Two sliding latches, this one and its mirror image, hold a stack of microplates in a magazine's foot. Datum: magazine middle; this latch lies at +y and opens toward +y.
- The lowest plate ends at y = 63.9. Reach 1.2 to 1.6 mm under it.
- Open, clear a plate pushed to y = 64.4.
- Load: 70 N downward. A floor supports the latch beyond y = 65.1.
- It must enter a 6.7 mm gap between plate flanges, and slides in a pocket 3.4 mm high.
- Guide walls stand at x = 54.94 and 62.06, between y = 15 and 50. The pocket's back wall is at y = 71. Its front wall, at y = 1.5, stops the latch when shut; the cone's hole cuts this wall away from x = 64.8 to 73.2.
- A cone with a 1.5 mm tip and 32° flanks rises at (69, 0) and opens the latch by 2.6 mm. A 1.1 N spring at x = 69 shuts it, its near end at y = 9.5.
- A plate rising off centre must push past.
- Ethanol, spills. 600 a year, plus 600 mirrored.

Gravity acts across the travel, so a flat slide holds the stack without power. I laser-cut it from 3 mm stainless 304, grind the working edges and the ramp, and coat it with PTFE so that 1.1 N can shut it. Three millimetres leave 3.7 mm to spare between flanges and 0.4 mm in the pocket for the coat.

The lip stands at y = 62.5 and reaches 1.4 mm under the plate. Opened by 2.6 mm it is at 65.1, clear of a plate at 64.4. Its bar is 5.7 mm wide, so it can move 2.8 mm before the back wall stops it. Under 70 N the lip sees 70 x 2.6 / (75 x 3² / 6) = 1.6 MPa.

A stem 7.06 mm wide, coat included, runs between the guide walls. Its play of 0.06 mm over 35 mm lets the lip's far end wander by about 0.06 x 90 / 35 = 0.15 mm. The front wall doesn't square the latch: the spring pushes 69 - 64.8 = 4.2 mm beyond the tab's last support and turns the far end outward. Shut, that end still reaches 1.2 mm under the plate, within the 1.2 to 1.6 mm asked. A 7 mm stem, with 0.12 mm of play, would let it wander by 0.3 mm and reach only 1.1 mm, so I grind the stem's sides too, to 7.06 mm less the coat. The tab at its end lies between cone and spring.

Under the lip a ramp, 2.4 mm high and 35° from upright, turns a plate's upward push into opening.

The model, in OpenSCAD:

```openscad
// Latch blade.

$fn = 96;

BLADE_T = 3;
LIP_Y = 62.5;
BLADE_BACK = 68.2;
BLADE_TIP = -32;
// a plate that rises off centre pushes the blade aside
RAMP_H = 2.4;
RAMP_ANGLE = 35;
RAMP_END = 44;
// the stem is 7.06 wide with its coat; more play would cost the lip's far end its reach
STEM_IN = 54.97;
STEM_OUT = 62.03;
KNEE_IN = 50.5;
KNEE_OUT = 53;
SLANT = 3 / 4;
TAB_Y = 1.5;
TAB_W = 8;
TAPPET_X = 69;
eps = 0.01;

function unit(v) = v / norm(v);

// Points of the arc of radius r that rounds corner p between its neighbours a and b.
function arc(a, p, b, r) =
    let (
        u = unit(a - p),
        v = unit(b - p),
        angle = acos(u * v),
        centre = p + unit(u + v) * r / sin(angle / 2),
        start = p + u * r / tan(angle / 2) - centre,
        from = atan2(start[1], start[0]),
        sweep = (180 - angle) * sign(v[0] * u[1] - v[1] * u[0]),
        steps = ceil($fn * abs(sweep) / 360)
    )
    [for (i = [0 : steps]) centre + r * [cos(from + sweep * i / steps), sin(from + sweep * i / steps)]];

// A polygon whose corners are [x, y] or [x, y, radius].
module outline(corners) {
    n = len(corners);
    xy = [for (c = corners) [c[0], c[1]]];
    polygon([
        for (i = [0 : n - 1])
            each len(corners[i]) == 3
                ? arc(xy[(i + n - 1) % n], xy[i], xy[(i + 1) % n], corners[i][2])
                : [xy[i]]
    ]);
}

module blade_outline() {
    end = TAPPET_X + 5;
    outline([
        [STEM_IN, TAB_Y, 2],
        [end, TAB_Y, 2],
        [end, TAB_Y + TAB_W, 2],
        [STEM_OUT, TAB_Y + TAB_W, 1],
        [STEM_OUT, KNEE_OUT, 2],
        [STEM_OUT - SLANT * (BLADE_BACK - KNEE_OUT), BLADE_BACK, 2],
        [BLADE_TIP, BLADE_BACK, 2],
        [BLADE_TIP, LIP_Y],
        [STEM_IN - SLANT * (LIP_Y - KNEE_IN), LIP_Y, 1],
        [STEM_IN, KNEE_IN, 2]
    ]);
}

module ramp() {
    translate([BLADE_TIP - eps, 0, 0])
        rotate([90, 0, 90])
            linear_extrude(RAMP_END - BLADE_TIP + eps)
                polygon([
                    [LIP_Y - eps, -eps],
                    [LIP_Y + (RAMP_H + eps) * tan(RAMP_ANGLE), -eps],
                    [LIP_Y - eps, RAMP_H + eps / tan(RAMP_ANGLE)]
                ]);
}

difference() {
    linear_extrude(BLADE_T) blade_outline();
    ramp();
}
```
